A folding carrying handle pivots above the deck of a pipe crawler, one leg on each side. Design the piece that ties a leg's pivot to the hull's side; one design for both sides, 800 a year.

Take the pivot axis as datum, x forward, z up. The hull's side is a flat face with four M4 threads at x ±11, z -25 and -47. The top of the hull's lid is at z -10.5, flush with that face. The pivot is an M5 screw, clamped to your part. A nylon washer, 16 mm across and 1 thick, rubs on its inner face, which lies in the plane of the hull's side, and the 2.5 mm leg runs inside that.

The leg pulls up with 250 N. Rain, sewage and knocks against manhole walls.

All the joints lie in one plane, so this can be a flat plate, laser-cut from 2.5 mm stainless 304 and symmetrical, so it fits either side.

It is 32 mm wide, which leaves 5 mm from the screws' axes to the edge, and runs from 52 mm below the pivot to 8 mm above it. That 8 mm is the radius of the nylon washer, so the washer is backed all round. The top corners have 12 mm radius and the lower ones 4, with no sharp point to catch on a manhole.

The leg's middle is 3.5 mm inboard of the plate's, so the pull also bends the plate. At the upper pair of screws, where two 4.5 mm holes leave 23 mm, that gives 250 x 3.5 / (23 x 2.5² / 6) = 37 MPa. Above the 5.5 mm pivot hole 5.25 mm of metal remain: 250 / (2 x 5.25 x 2.5) = 10 MPa in shear.

The model, in CadQuery:

```python
"""Handle plate, drawn flat: origin on the pivot axis in the inner face, y up (the brief's z), z outward from the hull."""

import cadquery as cq

CLEAR = {2: 2.4, 2.5: 2.9, 3: 3.4, 4: 4.5, 5: 5.5}  # ISO 273 medium


def grid(dx, dy, x=0, y=0):
    return [(x + i * dx / 2, y + j * dy / 2) for i in (-1, 1) for j in (-1, 1)]


STRAP_T = 2.5
PLATE_W, PLATE_LOW, PLATE_TOP, PLATE_R, PLATE_FIX, PLATE_FIX_DOWN = 32, 52, 8, (4, 12), (22, 22), 36

plate = (
    cq.Workplane("XY")
    .moveTo(0, (PLATE_TOP - PLATE_LOW) / 2)
    .rect(PLATE_W, PLATE_TOP + PLATE_LOW)
    .extrude(STRAP_T)
    .edges("|Z and <Y")
    .fillet(PLATE_R[0])
    .edges("|Z and >Y")
    .fillet(PLATE_R[1])
    .faces(">Z")
    .workplane(origin=(0, 0, 0))
    .hole(CLEAR[5])
    .pushPoints(grid(*PLATE_FIX, 0, -PLATE_FIX_DOWN))
    .hole(CLEAR[4])
)

result = plate
```
